Inside a robot's forearm, a hollow shaft carries drive from a gear at the rear to a reducer at the front, and another shaft, 50 mm in diameter, turns freely inside it. Measured from the rear end, the gear's hub takes the first 41 mm, a ball bearing with a 70 mm bore sits at 41 to 61, and a 70 mm seal lip runs at 63 to 73. The front slides into the reducer's 70 mm sleeve, from 993 mm to its floor at 1,041. Both hubs have 8 mm keyways. Peak torque is 173 N·m, top speed 1,820 rpm, and the gear pushes sideways with 2.4 kN, 52 mm behind the bearing. One per robot, 100 a year.

Outside diameter and length follow from the hubs; wall, material and fits are open. I use 42CrMo4, heat-treated before it is sawn and ground, so that nothing warps afterwards. That leaves it too soft under the seal: the lip runs at 6.7 m/s and wants about 55 HRC, where this steel has about 30. So the band from 62 to 76 mm from the rear end is induction-hardened to 55 HRC before the tube is ground, and grinding takes out what little that warps.

The bore is 54 mm, which leaves the inner shaft 2 mm all round. That makes the wall 8 mm, and a 4 mm deep keyseat still has 4 mm under it. Strength is no issue: 173 N·m gives 4 MPa of shear, and the gear's push about 6 MPa of bending. Keys 28 mm long bear at 173 / 0.035 / (20 × 3) = 82 MPa.

Whirling could be a worry in a metre of shaft, but a tube this size first whirls near 11,500 rpm.

The rear 80 mm is ground 0.01 mm over size for gear, bearing and seal. The rest is 0.04 mm under, so the front end slides into the sleeve at assembly.

The tube is 1,039 mm long, which leaves 2 mm to the sleeve's floor. At 1,041 mm it would meet the floor with no gap, and a little extra length or warmth would push on the bearing. The front end also goes through the seal first, and a square edge would cut the lip: so it tapers from full size to 66 mm over its last 6 mm. The keyseat, which ends 2 mm short of the taper, is taped over while it passes, and the tape comes off before the key goes in.

CAD program (CadQuery, mm):

```python
"""J4 tube, from its rear end at z = 0 toward -z."""

import cadquery as cq

FOREARM = 1385
PLAY = 0.04
BEARING_FIT = 0.01  # over size on the shaft's diameter, within k5: a C3 bearing keeps some clearance
KEY = (8, 7, 28, 4)  # DIN 6885 key: width, height, length, depth in shaft
MOTOR_PLATE = 30
J4_LENGTH = 120
FOREARM_REAR = -205
J4_OUTPUT = FOREARM - 300
J4_TUBE = (70, 8)  # outside, wall
END_GAP, SEAL_TAPER = 2, (66, 6)  # from the J4 tube's front end to its sleeve's floor; that end's diameter and taper length, which spare the seal's lip
WRIST_MOTOR_X = FOREARM_REAR - MOTOR_PLATE
J4_SHAFT_SPAN = (WRIST_MOTOR_X + 149, J4_OUTPUT - J4_LENGTH - 10)

d, wall = J4_TUBE  # induction-hardened to 55 HRC under the seal, from z = -62 to -76, before grinding
keys = (22, 24 - END_GAP)  # from the rear and the front end
seat_length = 80

length, bore = J4_SHAFT_SPAN[1] - END_GAP - J4_SHAFT_SPAN[0], d / 2 - wall

# The rings slide over the shank, and are pressed onto the seat. The front end slides in the reducer's sleeve.
seat, shank = (d + BEARING_FIT) / 2, (d - PLAY) / 2
shaft = (
    cq.Workplane("XZ")
    .polyline([
        (bore, 0),
        (shank, 0),
        (seat, -2),
        (seat, -seat_length),
        (shank, -seat_length - 2),
        (shank, SEAL_TAPER[1] - length),
        (SEAL_TAPER[0] / 2, -length),
        (bore, -length),
    ])
    .close()
    .revolve(360, (0, 0, 0), (0, 1, 0))
)

# Round-ended key seats
key_seats = (
    cq.Workplane("YZ", origin=(d / 2 - KEY[3], 0, 0))
    .pushPoints([(0, -keys[0]), (0, keys[1] - length)])
    .slot2D(KEY[2], KEY[0], 90)
    .extrude(KEY[1])
)

result = shaft.cut(key_seats)
```
